The electrical cabinet of a remote-control mower stands behind a hot diesel engine. It needs a removable top that also closes the front and carries the operator's switches at the rear.

Datum: rear end of the side walls' level top edge, mid-width; x forward, z up, mm.
- The walls' edge runs level to x 268, slopes to (387, -211), then drops to z -267. Behind the datum it falls at 22 degrees to x -106, the rear wall's outer face.
- Between the walls: 516 wide, narrowing behind the datum to 452 at the rear.
- M6 threads in bars under the roof at x 30 and 250, 225 either side; two more in the rear wall at z -55, 174 either side.
- The side shields' cross tube, 32 square, runs across at x 291 to 323 with its top at z 0, and its tabs lie on the roof under the bolts at x 250. The shields are lifted off before the top.
- Controls: a switch with a 64 square plate, 12 shaft hole and four M4 on a 48 square; a 22 key switch; a snap-in meter, 62 × 34; an hour meter, 32 × 24, with two M3 screws 44 apart.
- Rain; engine heat in front.
- Yearly: 300.

The walls' edge gives the profile, and one sheet folded four times follows it from the front skirt to the rear lip. With no seam on top, rain can enter only at the sides and round the controls and bolts. I use 1.9 mm S235: the folds stiffen it, and it is cheap to cut and bend.

It drops between the walls with 1.3 mm of room on each side over the main width, where it is 513.6 mm wide, and its ends are cut to the narrowing plan behind the datum. With 0.3 mm on each side it could jam: paint on the four faces takes about 0.3 of the 0.6 mm, and by ISO 2768-m the walls may stand 0.8 mm closer, which is 0.5 mm too much. Of the 2.6 mm that it has, 1.5 mm remain, enough for the lid's own 0.8 mm as well.

The side joints are sealed. The lid lies flush with the walls' edge, so rain on the level roof would run into them: they are 1.3 mm wide there, and up to 2 mm on the rear slope. Both get a bead of neutral silicone along their whole length, cut and renewed whenever the lid comes off. It is laid once the bolts at x 30 and in the rear lip are tight, but before the shields go on, as their cross tube then leaves only about 5 mm over the joints on the front slope. The bolts at x 250 follow with the shields' tabs.

All controls sit on the rear slope, 116 mm long, which takes the 64 mm switch plate easily. There the operator reads and reaches them from behind, away from the engine. The main switch lies near the middle, with the key on one side and both meters on the other.

Four 6.6 mm holes in the roof and two in the rear lip take the M6 bolts. The front skirt has none, so no bolt has to be reached beside the hot engine.

The model, in OpenSCAD:

```openscad
// Lid. The brief's datum lies at x -100, y 0, z 633 here.

$fn = 96;
eps = 0.01;

T2 = 1.9;
BEND_R = 2;
CLEAR_3 = 3.4;
CLEAR_4 = 4.5;
CLEAR_6 = 6.6;
CAB_Y = 260;
CAB_REAR_Y = 228;
CAB_REAR = -206;
CAB_TOP = 633;
CAB_KNEE = -100;
CAB_EAVE = 590;
CAB_BROW = 168;
CAB_FRONT = [287, 422];
CAB_NOTCH = [14, 366];
LID_LIP = 569;
LID = [
    [CAB_FRONT[0], CAB_NOTCH[1]],
    CAB_FRONT,
    [CAB_BROW, CAB_TOP],
    [CAB_KNEE, CAB_TOP],
    [CAB_REAR - T2, CAB_EAVE],
    [CAB_REAR - T2, LID_LIP]
];
LID_BOLT_XS = [-70, 150];
LID_BOLT_Y = 225;
LIP_BOLT = [174, 578];
SWITCH_X = 37;
SWITCH_BOLTS = 48;
KEY_X = 132;
KEY_HOLE = 22.5;
DISPLAY_X = -69;
DISPLAY_CUT = [62, 34];
METER_X = -156;
METER_CUT = [32, 24];
METER_BOLTS = 44;

function polar(r, angle, centre = [0, 0]) = centre + r * [cos(angle), sin(angle)];

function heading(p, q) = atan2(q[1] - p[1], q[0] - p[0]);

function headings(points) = [for (i = [0:len(points) - 2]) heading(points[i], points[i + 1])];

// How far a line through the points turns to the left at each inner one.
function turns(points) =
    let (ways = headings(points))
    [for (i = [1:len(ways) - 1]) (ways[i] - ways[i - 1] + 540) % 360 - 180];

// The same line, moved gap to its left.
function beside(points, gap) =
    let (ways = headings(points), bends = turns(points), last = len(points) - 1)
    [for (i = [0:last])
        i == 0 ? polar(gap, ways[0] + 90, points[0])
        : i == last ? polar(gap, ways[last - 1] + 90, points[last])
        : polar(gap / cos(bends[i - 1] / 2), ways[i - 1] + bends[i - 1] / 2 + 90, points[i])];

// The section of a sheet bent to the left, whose metal lies to the left of the points.
module folded(points, t, r = BEND_R) {
    ways = headings(points);
    bends = turns(points);
    centres = beside(points, r + t);
    other = beside(points, t);
    last = len(points) - 1;
    steps = 16;

    near = [for (k = [1:last - 1], i = [0:steps])
        polar(r + t, ways[k - 1] - 90 + bends[k - 1] * i / steps, centres[k])];
    far = [for (k = [last - 1:-1:1], i = [steps:-1:0])
        polar(r, ways[k - 1] - 90 + bends[k - 1] * i / steps, centres[k])];

    polygon(concat([points[0]], near, [points[last], other[last]], far, [other[0]]));
}

// Cuts a drawing through the sheet below z 0.
module through_sheet()
    translate([0, 0, -T2 - eps])
        linear_extrude(T2 + 2 * eps)
            children();

STRIP_ANGLE = heading(LID[4], LID[3]);

module on_strip()
    translate([(LID[3][0] + LID[4][0]) / 2, 0, (CAB_TOP + CAB_EAVE) / 2])
        rotate([0, -STRIP_ANGLE, 0])
            rotate([0, 0, -90])
                children();

module strip_cuts() {
    // 64 mm cam switch: shaft hole and four M4 on a 48 square
    translate([SWITCH_X, 0]) {
        circle(6);
        for (x = [-1, 1], y = [-1, 1])
            translate([x, y] * SWITCH_BOLTS / 2)
                circle(d = CLEAR_4);
    }
    // 22 mm panel switch
    translate([KEY_X, 0])
        circle(d = KEY_HOLE);
    translate([DISPLAY_X, 0])
        square(DISPLAY_CUT, center = true);
    translate([METER_X, 0]) {
        square(METER_CUT, center = true);
        for (side = [-1, 1])
            translate([side * METER_BOLTS / 2, 0])
                circle(d = CLEAR_3);
    }
}

// Room for paint and the walls' tolerance; silicone seals the side joints
wide = CAB_Y - T2 - 1.3;
narrow = CAB_REAR_Y - T2 - 0.8;

module plan()
    polygon([
        [CAB_REAR - 5, -narrow],
        [CAB_REAR + 3, -narrow],
        [CAB_KNEE + 3, -wide],
        [CAB_FRONT[0] + 1, -wide],
        [CAB_FRONT[0] + 1, wide],
        [CAB_KNEE + 3, wide],
        [CAB_REAR + 3, narrow],
        [CAB_REAR - 5, narrow]
    ]);

module lid()
    difference() {
        intersection() {
            rotate([90, 0, 0])
                linear_extrude(2 * CAB_Y, center = true)
                    folded(LID, T2);
            linear_extrude(CAB_TOP + 1)
                plan();
        }

        translate([0, 0, CAB_TOP])
            through_sheet()
                for (x = LID_BOLT_XS, side = [-1, 1])
                    translate([x, side * LID_BOLT_Y])
                        circle(d = CLEAR_6);

        translate([CAB_REAR, 0, 0])
            rotate([90, 0, 90])
                through_sheet()
                    for (side = [-1, 1])
                        translate([side * LIP_BOLT[0], LIP_BOLT[1]])
                            circle(d = CLEAR_6);

        on_strip()
            through_sheet()
                strip_cuts();
    }

lid();
```
